The overhung sprocket shaft of a tracked mower needs a bearing carrier on the frame. Measure outward from the outer face of the 8 mm frame plate. The plate has a 62.4 mm hole and four holes for M8 screws on an 82 mm circle, which reach the gearbox behind it. The 25 mm shaft has a collar at 0, and a hub with a 35 mm seal face that begins at 118 mm and steps up to 45 mm at 132. Two 25 x 52 x 15 mm bearings lie against collar and hub, and a 35 x 52 x 7 mm seal runs on the hub. An 88 mm spacer, 32 mm across, stands between the bearings' inner rings, and a nut on the shaft's outer end draws hub, rings and spacer against the collar. The sprocket's middle is at 154 mm and takes 2.84 kN of track pull. Mud and water surround it. Production is 600 a year.

Everything here is round and must share one axis, so I turn it from 6061-T6 bar.

A 62 mm pilot centres it in the plate. The flange is 100 mm across and 10 mm thick, with four 9 mm holes. A 64 mm barrel runs out to 128 mm, 4 mm short of the hub's step. The outer bearing carries 2,840 x 146.5 / 103 = 4.0 kN. At the flange that makes 406 N m, on a section of 64 mm outside and 52 inside: 28 MPa, so aluminium is enough.

Both bearing seats are bored to 51.98 mm for a press fit, with a 44 mm bore between them. The inner bearing's shoulder stands 0.3 mm back, so tightening the shaft nut clamps only the inner rings. The outer seat runs on to hold the seal.

The model, in build123d:

```python
"""Drive housing. Z points outward from the middle of the machine; the frame plate's outer face is at Z = 364."""

from math import cos, radians, sin
from build123d import *

CUT = Mode.SUBTRACT
CLEAR = {3: 3.4, 4: 4.5, 5: 5.5, 6: 6.6, 8: 9, 10: 11, 16: 17}  # ISO 273 clearance holes


def sind(a):
    return sin(radians(a))


def cosd(a):
    return cos(radians(a))


HALF = 404  # half the frame's width
RAIL = 40
RAIL_IN = HALF - RAIL
PLATE_T = 8
PLATE_IN = RAIL_IN - PLATE_T
TRACK_Y = 518
B6205 = (25, 33.6, 52, 15)
HOUSING_SEAT_D = B6205[2] - 0.02
SPROCKET_T = 10
HUB_Y = (482, 496, TRACK_Y + SPROCKET_T / 2, 537)  # bearing, pilot, flange, nose
HOUSING_D, HOUSING_FLANGE_D, HOUSING_FLANGE_T, HOUSING_PILOT_D, HOUSING_PCD, HOUSING_BORE = 64, 100, 10, 62, 82, 44
HOUSING_Y = (PLATE_IN + 1, HUB_Y[0] + 10)
END_FLOAT = 0.3


def circle_of(pcd, count=4, start=45):
    return [(pcd / 2 * cosd(start + 360 * k / count), pcd / 2 * sind(start + 360 * k / count)) for k in range(count)]


def holes(d, points, plane=Plane.XY, depth=2000):
    """Holes square to the plane, reaching depth to both sides of it."""
    with Locations(*(plane.location * Pos(p) for p in points)):
        Cylinder(d / 2, 2 * depth, mode=CUT)


def broken(points):
    """An outline of (r, z) corners; a third number is the chamfer at that corner."""
    out = []
    for k, p in enumerate(points):
        here = Vector(p[:2])
        ways = [(Vector(q[:2]) - here).normalized() for q in (points[k - 1], points[(k + 1) % len(points)])]
        out += [tuple(here + way * p[2])[:2] for way in ways] if len(p) > 2 else [p]
    return out


def turned(points, mode=Mode.ADD):
    with BuildSketch(Plane.XZ) as sketch:
        Polygon(*broken(points), align=None)
    revolve(sketch.sketch, Axis.Z, mode=mode)


FLANGE_Y = RAIL_IN + HOUSING_FLANGE_T
BEARING_Y = (RAIL_IN, HUB_Y[0] - B6205[3])
INNER_SHOULDER = BEARING_Y[0] + B6205[3] + END_FLOAT  # the hub's nut clamps the inner rings only
HOUSING = [(HOUSING_PILOT_D / 2, HOUSING_Y[0], 1), (HOUSING_PILOT_D / 2, RAIL_IN), (HOUSING_FLANGE_D / 2, RAIL_IN, 0.5), (HOUSING_FLANGE_D / 2, FLANGE_Y, 0.5), (HOUSING_D / 2, FLANGE_Y), (HOUSING_D / 2, HOUSING_Y[1], 1)]
HOUSING += [(HOUSING_SEAT_D / 2, HOUSING_Y[1], 1), (HOUSING_SEAT_D / 2, BEARING_Y[1]), (HOUSING_BORE / 2, BEARING_Y[1]), (HOUSING_BORE / 2, INNER_SHOULDER), (HOUSING_SEAT_D / 2, INNER_SHOULDER), (HOUSING_SEAT_D / 2, HOUSING_Y[0], 1)]

with BuildPart() as part:
    turned(HOUSING)
    holes(CLEAR[8], circle_of(HOUSING_PCD))

result = part.part
```
